- Body of a rotary indexing table: carries the spindle, holds the oil and ties the air drive to the machine base. 300 a year.
- Datum: spindle axis and base; x runs along the drive.
- Upper bearing cup: 90 mm, back at height 88.25. Shaft seal 120 x 12 mm, from height 111. The platen turns at height 124.
- The lower bearing's bridge bolts on from below at height 12.5.
- Cylinder at x 149, end plate at x −156, both centred on y −78, height 64: 56 mm pilots, four M8 on a 74 mm square.
- Rack slide, 152 mm long, y −64 to −132, hangs at height 92 from a seat at y −94 to −132.
- Check pawl pin at (−81.4, 15.2), height 51; its spring's block at the same height, on two M5 screws at (−73.3, 53.6) and (−84.1, 43.2).
- Two M12 eye bolts in the deck, at x −141 and 135, y −78.
- Turning parts between heights 36 and 83: 70 mm radius all round. The pawl carrier's arm and pawl reach 108 mm, but swing only 61°, at x above −20.
- Base: M12 bolts, 10 mm dowels.
- Loads: 4 kN along the drive, 280 N m, 800 N downward.
- Oil to height 60; coolant outside.

The housing needs stiff seats on several sides and a closed oil room. Grey iron, sand cast and then milled and bored, gives both, and 300 a year pay for a pattern and core box.

The mould parts at the top of the 21 mm feet, and the outer walls above and below have 1° of draft. Side walls are 9 mm thick at the foot of the room; draft leaves 7.5 mm at the top of the tunnel, and the name-plate recess leaves 5 mm. The end walls are 12 mm, too thin for the M8 threads, so 24 mm bosses stand behind them.

A hub of 58 mm radius hangs from the deck round the upper bearing, and four ribs 14 mm thick run out from it under the deck. Between hub and rim a well is cored into the top, which avoids a thick mass of iron. Without an outlet, coolant that gets in through the 0.5 mm gap under the platen would stand to height 123.5, over the top of the shaft seal at 123. A 6 mm drain hole therefore goes through the rear rim at height 117.5, and cuts 0.5 mm into the well's floor at 115, so that the well runs empty. The grease nipple lies between this hole and the filler port, and what runs out wets neither. Seal and bearing seats are bored from above on one axis.

The opening underneath has a radius of 105 mm and is square in front, so that slide, pinion and lock can go in from below. Drain, level and filler ports sit in the rear wall.

The model, in CadQuery:

```python
"""Housing."""

import math
import cadquery as cq

STATIONS = 6
STEP = 360 / STATIONS
LINE_Y, LINE_Z = -78, 64  # common axis of cylinder, rack and absorber
LEAD = 0.5  # lead-in chamfer
EDGE_BREAK = 0.4  # round the housing's end faces and the feet's bolt holes
PITCH = {3: 0.5, 5: 0.8, 6: 1, 8: 1.25, 12: 1.75}
SLIDE_DOWEL_D = 8
BRIDGE_DOWEL_D = 6
CORD_GROOVE_W = 2.5
CORD_GROOVE_H = 1.6
FACE_SEAL_D = 66
DRAFT = 1
FOOT_T = 21  # the mould parts at the top of the feet
BODY_R, FRONT_Y, DECK_Z, SHOULDER_R = 124.5, -149.5, 115, 30
BOSS_Z, BOSS_BLEND = 123.5, 5
LEFT_X, RIGHT_X = -156, 149  # end faces of the tunnel
NECK_FRONT, NECK_BACK, NECK_Z, NECK_BLEND = -144, -19.5, 18, 2.5
FOOT_Y, FOOT_CORNER = -193, 11
EAR_X, EAR_FRONT, EAR_BACK = 201, 24, 106  # rear foot; its right half mirrors the left
FOOT_BOLT_D, FOOT_DOWEL_D, SPOT_FACE_D, SPOT_FACE_DEPTH = 13, 10, 24, 0.5
SPOT_FACE_BLEND = 2  # the spot faces run out without a square rim
FOOT_HOLE_Y, FOOT_BOLT_X, FOOT_DOWEL_X = -169, 96, 71
EAR_HOLE_X, EAR_BOLT_Y, EAR_DOWEL_Y = 135, 84, 58
PANEL_L, PANEL_H, PANEL_Z, PANEL_CORNER, PANEL_FLOOR, PANEL_BLEND = 142, 35, 49, 5.5, -145.5, 2  # name-plate recess
EYE_XS = (-141, 135)
BOLT_SQUARE = 74  # four M8 at each end of the tunnel
WALL, END_WALL, CORE_BLEND = 9, 12, 4
CEILING_Z = DECK_Z - WALL
LEDGE_Z, MOUTH_R, MOUTH_Y, MOUTH_CORNER = 32, 105, -137, 12  # opening underneath
REBATE_R, REBATE_Y, REBATE_CORNER, REBATE_Z = 120, -152, 20, 12.5  # seat of the bearing bridge
HUB_R, HUB_Z, HUB_BORE = 58, 84, 80
WELL_IN, WELL_OUT = 68, 112  # cored well in the boss, under the platen
WELL_DRAIN, WELL_DRAIN_D = (105, DECK_Z + 2.5), 6  # angle and height in the rear rim; cuts into the well's floor, clear of nipple and filler
WELL_DRAIN_L = BODY_R - WELL_OUT + CORE_BLEND  # past the blend of the well's floor
TIMING_D, TIMING_R, TIMING_ANGLE, TIMING_DEPTH = 8, 101, 343, 8  # a fitter's pin goes through the pawl carrier into a rib
RIB_T, RIB_Z, RIB_ANGLES = 14, 97, (30, 90, 205, TIMING_ANGLE)
PAD_Z, PAD_BACK, PAD_FRONT = 92, -94, -132  # seat of the rack slide
END_BOSS_D, END_BOSS_X, EYE_BOSS_D, EYE_BOSS_Z = 24, 118, 30, 94
WINDOW_D = 56  # pilot bores of the end plate and of the cylinder; the rack passes through them
GREASE_RELIEF_D = 106
NIPPLE, GREASE_WAY_D, GREASE_WAY_L = (90, 106), 7, 71  # angle and height of the way to the upper bearing
NIPPLE_D = 8
NIPPLE_THREAD_L = 8
OIL_Z = 60  # 1.8 l of oil ISO VG 68 stand up to the pinion's teeth: lock, pawls, cam, rack, bush and lower bearing dip in it
OIL_PORT_D = 10
OIL_PORT_PITCH = 1
OIL_PLUG_L = 8
OIL_WAY_D = OIL_PORT_D - OIL_PORT_PITCH
DRAIN, LEVEL, FILLER = (90, 22), (75, OIL_Z + OIL_WAY_D / 2), (75, 88)  # angle and height in the rear wall
FLANGE_Z = 110
UPPER = dict(bore=50, od=90, t=21.75, b=20, c=17, rollers=20, angle=16, lean=14.1, apex=128)  # 30210
UPPER_Z = FLANGE_Z - UPPER["t"]
UPPER_SEAT = UPPER["od"] - 0.04
SEAL_OD = 120
SEAL_Z = 111
RIM_R, RIM_Y = MOUTH_R + 7.5, MOUTH_Y - 7.5  # line of the bridge's screws, outside its O-ring
BRIDGE_DOWEL_X = 113
TOOTH_ANGLE = 14  # where the drive pawl leaves its notch
CARRIER_Z = 51
PIN_BOSS_R = 12
BLOCK_BOSS_R = 5
CHECK_ANGLE = TOOTH_ANGLE + 2 * STEP
CHECK_PIVOT = (67.5, 48)
CHECK_SPRING = (72, 23)
PIN_SHANK_D = 10
SHANK_L = 8.5
PIN_THREAD_D = 8
BLOCK_L = 9
BLOCK_POCKET = 7
BLOCK_SCREW_D = 5
BLOCK_SCREW_Y = 7.5
PAWL_SPRING = dict(wire=0.7, outer=6, active_coils=17, free_length=31, fitted_length=20)  # 9 to 14 N
SLIDE_L = 152
SLIDE_HOLE_Y = -112
SLIDE_SCREW_XS = (-67, -50, 50, 67)
SLIDE_DOWEL = (36, -122)
EYE_D = 12


def tan(degrees):
    return math.tan(math.radians(degrees))


def turned(point, degrees, about=(0, 0)):
    c, s, x, y = math.cos(math.radians(degrees)), math.sin(math.radians(degrees)), point[0] - about[0], point[1] - about[1]
    return about[0] + c * x - s * y, about[1] + s * x + c * y


def polar(radius, degrees):
    return turned((radius, 0), degrees)


def both(x, y):
    return [(-x, y), (x, y)]


FOOT_BOLTS = both(FOOT_BOLT_X, FOOT_HOLE_Y) + both(EAR_HOLE_X, EAR_BOLT_Y)
FOOT_DOWELS = both(FOOT_DOWEL_X, FOOT_HOLE_Y) + both(EAR_HOLE_X, EAR_DOWEL_Y)
END_SCREWS = both(BOLT_SQUARE / 2, -BOLT_SQUARE / 2) + both(BOLT_SQUARE / 2, BOLT_SQUARE / 2)
BRIDGE_SCREWS = [polar(RIM_R, 22.5 + 45 * k) for k in range(4)] + both(RIM_R, -60) + both(80, RIM_Y)
BRIDGE_DOWELS = both(BRIDGE_DOWEL_X, 0)
SLIDE_SCREWS = [(x, SLIDE_HOLE_Y) for x in SLIDE_SCREW_XS]
SLIDE_DOWELS = both(*SLIDE_DOWEL)
TIMING_HOLE = polar(TIMING_R, TIMING_ANGLE)


def block_at(seat, across):
    """A point on the block behind a pawl's spring, that far across from its middle line."""
    return seat[0] + PAWL_SPRING["fitted_length"] - BLOCK_POCKET + BLOCK_L / 2, seat[1] + across


CHECK_PIN = turned(CHECK_PIVOT, CHECK_ANGLE)
CHECK_SCREWS = [turned(block_at(CHECK_SPRING, y), CHECK_ANGLE) for y in (-BLOCK_SCREW_Y, BLOCK_SCREW_Y)]
LEFT_END = cq.Plane((LEFT_X, LINE_Y, LINE_Z), (0, -1, 0), (-1, 0, 0))
RIGHT_END = cq.Plane((RIGHT_X, LINE_Y, LINE_Z), (0, 1, 0), (1, 0, 0))


def from_above(points, z):
    return cq.Workplane("XY", origin=(0, 0, z)).pushPoints(points)


def from_below(points, z):
    return cq.Workplane(cq.Plane((0, 0, z), (1, 0, 0), (0, 0, -1))).pushPoints([(x, -y) for x, y in points])


def on_plane(plane, points):
    return cq.Workplane(plane).pushPoints(points)


def wall_seat(angle, z, out=1):
    """Just off the outside of the round rear wall."""
    radius = BODY_R - abs(z - FOOT_T) * tan(DRAFT) + out
    return cq.Workplane(cq.Plane((*polar(radius, angle), z), (0, 0, 1), (*polar(1, angle), 0)))


def hole(seats, *steps, lead=0.0, tip=0.0):
    """Holes of (diameter, depth) steps, widest first, with a lead-in at the mouth and a drill point at the end."""
    profile = [(0, 0)]
    if lead:
        profile.append((steps[0][0] / 2 + lead, 0))
    reached = lead
    for d, depth in steps:
        profile += [(d / 2, -reached), (d / 2, -depth)]
        reached = depth
    profile.append((0, -reached - tip))
    tool = cq.Workplane("XZ").polyline(profile).close().revolve(360, (0, 0), (0, 1)).val()
    return seats.eachpoint(lambda seat: tool.moved(seat), useLocalCoordinates=True)


def tapped(d, depth):
    """Steps of a blind thread: drilled three pitches deeper than it is tapped."""
    return (d, depth), (round(d - PITCH[d], 1), depth + 3 * PITCH[d])


def d_outline(radius, front, corner, z=0.0):
    """Round behind the spindle and square in front of it, like the housing's tub."""
    return (
        cq.Workplane("XY", origin=(0, 0, z))
        .moveTo(radius, 0)
        .threePointArc((0, radius), (-radius, 0))
        .lineTo(-radius, front + corner)
        .tangentArcPoint((corner, -corner))
        .lineTo(radius - corner, front)
        .tangentArcPoint((corner, corner))
        .close()
    )


def belt_outline(circles, z):
    """The outline that a belt takes round (centre, radius) circles, listed anticlockwise."""
    runs = []
    for (a, ra), (b, rb) in zip(circles, circles[1:] + circles[:1]):
        out = math.degrees(math.atan2(b[1] - a[1], b[0] - a[0]) - math.acos((ra - rb) / math.dist(a, b)))
        x, y = polar(1, out)
        runs.append(((a[0] + ra * x, a[1] + ra * y), (b[0] + rb * x, b[1] + rb * y)))
    outline = cq.Workplane("XY", origin=(0, 0, z)).moveTo(*runs[0][0])
    for (_, end), (onward, _) in zip(runs, runs[1:] + runs[:1]):
        outline = outline.lineTo(*end).tangentArcPoint(onward, relative=False)
    return outline.close()


def face_groove(end):
    """The room of a round O-ring, sunk into an end face."""
    return (
        cq.Workplane(end)
        .circle((FACE_SEAL_D + CORD_GROOVE_W) / 2)
        .circle((FACE_SEAL_D - CORD_GROOVE_W) / 2)
        .extrude(-CORD_GROOVE_H)
    )


def check_boss_outline(z):
    return belt_outline([*[(at, BLOCK_BOSS_R + 1) for at in CHECK_SCREWS], (CHECK_PIN, PIN_BOSS_R - 1)], z)


def shoulder_waste(radius):
    """What lies outside the rounded front shoulder, at that radius about its axis."""
    y, z = FRONT_Y + (DECK_Z - SHOULDER_R - FOOT_T) * tan(DRAFT) + SHOULDER_R - 0.02, DECK_Z - SHOULDER_R
    return (
        cq.Workplane("YZ", origin=(0, y, z))
        .moveTo(-radius, 0)
        .lineTo(-2 * radius, 0)
        .lineTo(-2 * radius, 2 * radius)
        .lineTo(0, 2 * radius)
        .lineTo(0, radius)
        .threePointArc(polar(radius, 135), (-radius, 0))
        .close()
        .extrude(EAR_X, both=True)
    )


def housing_skin():
    """The housing's outer body."""
    left, right = LEFT_X - 2, RIGHT_X + 2
    top_r = BODY_R - (BOSS_Z - FOOT_T) * tan(DRAFT)
    plan = (
        cq.Workplane("XY", origin=(0, 0, FOOT_T))
        .moveTo(left, NECK_BACK)
        .lineTo(left, NECK_FRONT)
        .lineTo(-BODY_R - NECK_BLEND, NECK_FRONT)
        .tangentArcPoint((NECK_BLEND, -NECK_BLEND))
        .lineTo(-BODY_R, FRONT_Y + NECK_BLEND)
        .tangentArcPoint((NECK_BLEND, -NECK_BLEND))
        .lineTo(BODY_R - NECK_BLEND, FRONT_Y)
        .tangentArcPoint((NECK_BLEND, NECK_BLEND))
        .lineTo(BODY_R, NECK_FRONT - NECK_BLEND)
        .tangentArcPoint((NECK_BLEND, NECK_BLEND))
        .lineTo(right, NECK_FRONT)
        .lineTo(right, NECK_BACK)
        .close()
    )
    skin = plan.extrude(DECK_Z - FOOT_T, taper=DRAFT)
    skin = skin.union(plan.toPending().extrude(NECK_Z - FOOT_T, taper=DRAFT))
    skin = skin.cut(shoulder_waste(SHOULDER_R))
    for end in (LEFT_END, RIGHT_END):
        skin = skin.cut(cq.Workplane(end).rect(2 * BODY_R, 2 * BODY_R).extrude(WALL))

    # blend of the boss into the deck
    toe, heel = (top_r + BOSS_BLEND, DECK_Z - 0.1), (top_r, DECK_Z + BOSS_BLEND)
    blend = (
        cq.Workplane("XZ")
        .moveTo(*toe)
        .radiusArc(heel, BOSS_BLEND + 1)
        .lineTo(WELL_OUT, heel[1])
        .lineTo(WELL_OUT, CEILING_Z)
        .lineTo(toe[0] + BOSS_BLEND, CEILING_Z)
        .lineTo(toe[0] + BOSS_BLEND, DECK_Z - 4)
        .close()
        .revolve(360, (0, 0), (0, 1))
    )
    in_front = cq.Workplane("XZ", origin=(0, NECK_BACK - 2, 0)).rect(4 * BODY_R, 4 * BODY_R).extrude(2 * BODY_R)
    skin = skin.union(blend.intersect(in_front))

    boss = cq.Workplane("XY", origin=(0, 0, FOOT_T)).circle(BODY_R).extrude(BOSS_Z - FOOT_T, taper=DRAFT)
    front_feet = d_outline(BODY_R, FOOT_Y, FOOT_CORNER, FOOT_T).extrude(-FOOT_T, taper=DRAFT)
    ears = (
        cq.Workplane("XY", origin=(0, (EAR_FRONT + EAR_BACK) / 2, FOOT_T))
        .placeSketch(cq.Sketch().rect(2 * EAR_X, EAR_BACK - EAR_FRONT).vertices().fillet(FOOT_CORNER))
        .extrude(-FOOT_T, taper=DRAFT)
    )
    well = (
        cq.Workplane("XZ")
        .polyline([(WELL_IN + 1, DECK_Z), (WELL_OUT - 1, DECK_Z), (WELL_OUT, BOSS_Z + WALL), (WELL_IN, BOSS_Z + WALL)])
        .close()
        .revolve(360, (0, 0), (0, 1))
        .faces("<Z")
        .edges()
        .fillet(CORE_BLEND)
    )
    return skin.union(boss).union(front_feet.union(ears)).cut(well)


def housing_room():
    """The cored room, less the hub, ribs, pad and bosses that stand in it."""
    tunnel = (
        cq.Workplane("YZ", origin=(LEFT_X + END_WALL, (NECK_FRONT + NECK_BACK) / 2, (LEDGE_Z + CEILING_Z) / 2))
        .rect(NECK_BACK - NECK_FRONT - 2 * WALL, CEILING_Z - LEDGE_Z)
        .extrude(RIGHT_X - LEFT_X - 2 * END_WALL)
        .edges("|X")
        .fillet(CORE_BLEND + 2)
    )
    toe = HUB_R + 2 * CORE_BLEND
    hub = (
        cq.Workplane("XZ")
        .polyline([(0, HUB_Z), (HUB_R, HUB_Z), (HUB_R + 1, CEILING_Z), (toe, CEILING_Z), (toe, DECK_Z), (0, DECK_Z)])
        .close()
        .revolve(360, (0, 0), (0, 1))
        .edges(cq.selectors.RadiusNthSelector(1))
        .fillet(CORE_BLEND)
    )
    room = (
        d_outline(BODY_R - WALL, FRONT_Y + WALL, MOUTH_CORNER, LEDGE_Z)
        .extrude(CEILING_Z - LEDGE_Z, taper=DRAFT)
        .faces(">Z")
        .edges()
        .fillet(CORE_BLEND)
        .union(tunnel)
        .cut(shoulder_waste(SHOULDER_R - WALL + 0.1))
        .union(d_outline(MOUTH_R, MOUTH_Y, MOUTH_CORNER).extrude(LEDGE_Z))
        .cut(hub)
    )
    rib = (
        cq.Workplane("XY")
        .box(BODY_R - WALL, RIB_T, DECK_Z - RIB_Z, centered=(True, True, False))
        .translate((BODY_R / 2, 0, RIB_Z))
    )
    for angle in RIB_ANGLES:
        room = room.cut(rib.rotate((0, 0, 0), (0, 0, 1), angle))
    pad = (
        cq.Workplane("XY", origin=(0, (PAD_BACK + PAD_FRONT) / 2, PAD_Z))
        .rect(SLIDE_L, PAD_BACK - PAD_FRONT)
        .extrude(DECK_Z - CARRIER_Z)
        .edges("|Z")
        .fillet(CORE_BLEND)
    )
    room = room.cut(pad).cut(check_boss_outline(CARRIER_Z).extrude(DECK_Z - CARRIER_Z))
    for end, length in ((LEFT_END, -END_BOSS_X - LEFT_X), (RIGHT_END, RIGHT_X - END_BOSS_X)):
        room = room.cut(hole(on_plane(end, END_SCREWS), (END_BOSS_D, length)))
    return room.cut(hole(from_above([(x, LINE_Y) for x in EYE_XS], DECK_Z), (EYE_BOSS_D, DECK_Z - EYE_BOSS_Z)))


SLIDE_THREAD, SLIDE_DOWEL_DEPTH = tapped(8, 14.5), 14
BRIDGE_THREAD, BRIDGE_DOWEL_DEPTH = tapped(5, 10.5), 9
PLATE_THREAD, CYLINDER_THREAD = tapped(8, 16), tapped(8, 21)
SHANK_DEPTH, PIN_THREAD, BLOCK_THREAD = SHANK_L + 1, tapped(PIN_THREAD_D, 24), tapped(BLOCK_SCREW_D, 9)
OIL_THREAD_L, OIL_WAY_L = OIL_PLUG_L + 4, BODY_R - MOUTH_R + 2


def make_housing():
    housing = housing_skin()
    for end in (LEFT_END, RIGHT_END):
        end_face = cq.selectors.NearestToPointSelector(end.origin.toTuple())
        housing = housing.faces(end_face).edges().chamfer(EDGE_BREAK)
    housing = housing.cut(housing_room())
    housing = housing.cut(d_outline(REBATE_R, REBATE_Y, REBATE_CORNER).extrude(REBATE_Z))

    housing = housing.cut(
        hole(
            from_above([(0, 0)], BOSS_Z),
            (SEAL_OD, BOSS_Z - SEAL_Z),
            (GREASE_RELIEF_D, BOSS_Z - UPPER_Z - UPPER["c"]),
            (HUB_BORE, BOSS_Z - HUB_Z),
            lead=2 * LEAD,
        )
    )
    housing = housing.cut(hole(from_above([(0, 0)], UPPER_Z + UPPER["c"]), (UPPER_SEAT, UPPER["c"]), lead=LEAD))

    for end, thread in ((LEFT_END, PLATE_THREAD), (RIGHT_END, CYLINDER_THREAD)):
        housing = (
            housing.cut(hole(on_plane(end, [(0, 0)]), (WINDOW_D, END_WALL), lead=LEAD))
            .cut(face_groove(end))
            .cut(hole(on_plane(end, END_SCREWS), *thread))
        )
    housing = housing.cut(hole(from_above([(x, LINE_Y) for x in EYE_XS], DECK_Z), (EYE_D, DECK_Z - EYE_BOSS_Z)))

    spot_faces = (
        from_above(FOOT_BOLTS, FOOT_T - SPOT_FACE_DEPTH)
        .circle(SPOT_FACE_D / 2 + SPOT_FACE_BLEND)
        .extrude(2 * SPOT_FACE_BLEND)
        .faces("<Z")
        .edges()
        .fillet(SPOT_FACE_BLEND)
    )
    housing = (
        housing.cut(spot_faces)
        .cut(hole(from_above(FOOT_BOLTS, FOOT_T - SPOT_FACE_DEPTH), (FOOT_BOLT_D, FOOT_T), lead=EDGE_BREAK))
        .cut(hole(from_below(FOOT_DOWELS, 0), (FOOT_DOWEL_D, FOOT_T), lead=LEAD))
        .cut(hole(from_below(BRIDGE_SCREWS, REBATE_Z), *BRIDGE_THREAD))
        .cut(hole(from_below(BRIDGE_DOWELS, REBATE_Z), (BRIDGE_DOWEL_D, BRIDGE_DOWEL_DEPTH), lead=LEAD))
        .cut(hole(from_below(SLIDE_SCREWS, PAD_Z), *SLIDE_THREAD))
        .cut(hole(from_below(SLIDE_DOWELS, PAD_Z), (SLIDE_DOWEL_D, SLIDE_DOWEL_DEPTH), lead=LEAD))
        .cut(hole(from_below([CHECK_PIN], CARRIER_Z), (PIN_SHANK_D, SHANK_DEPTH), *PIN_THREAD, lead=LEAD))
        .cut(hole(from_below(CHECK_SCREWS, CARRIER_Z), *BLOCK_THREAD))
        .cut(hole(from_below([TIMING_HOLE], RIB_Z), (TIMING_D, TIMING_DEPTH)))
    )

    housing = housing.cut(
        hole(
            wall_seat(*NIPPLE),
            (NIPPLE_D, NIPPLE_THREAD_L + 1),
            (GREASE_WAY_D, GREASE_WAY_L + 1),
            tip=GREASE_WAY_D / 2 * tan(31),
        )
    )
    for port in (DRAIN, LEVEL, FILLER):
        housing = housing.cut(hole(wall_seat(*port), (OIL_PORT_D, OIL_THREAD_L + 1), (OIL_WAY_D, OIL_WAY_L + 1)))
    housing = housing.cut(hole(wall_seat(*WELL_DRAIN), (WELL_DRAIN_D, WELL_DRAIN_L + 1)))

    panel = (
        cq.Workplane("XZ", origin=(0, PANEL_FLOOR, PANEL_Z))
        .rect(PANEL_L, PANEL_H)
        .extrude(WALL)
        .edges("|Y")
        .fillet(PANEL_CORNER)
        .faces(">Y")
        .edges()
        .fillet(PANEL_BLEND)
    )
    return housing.cut(panel)


result = make_housing()
```
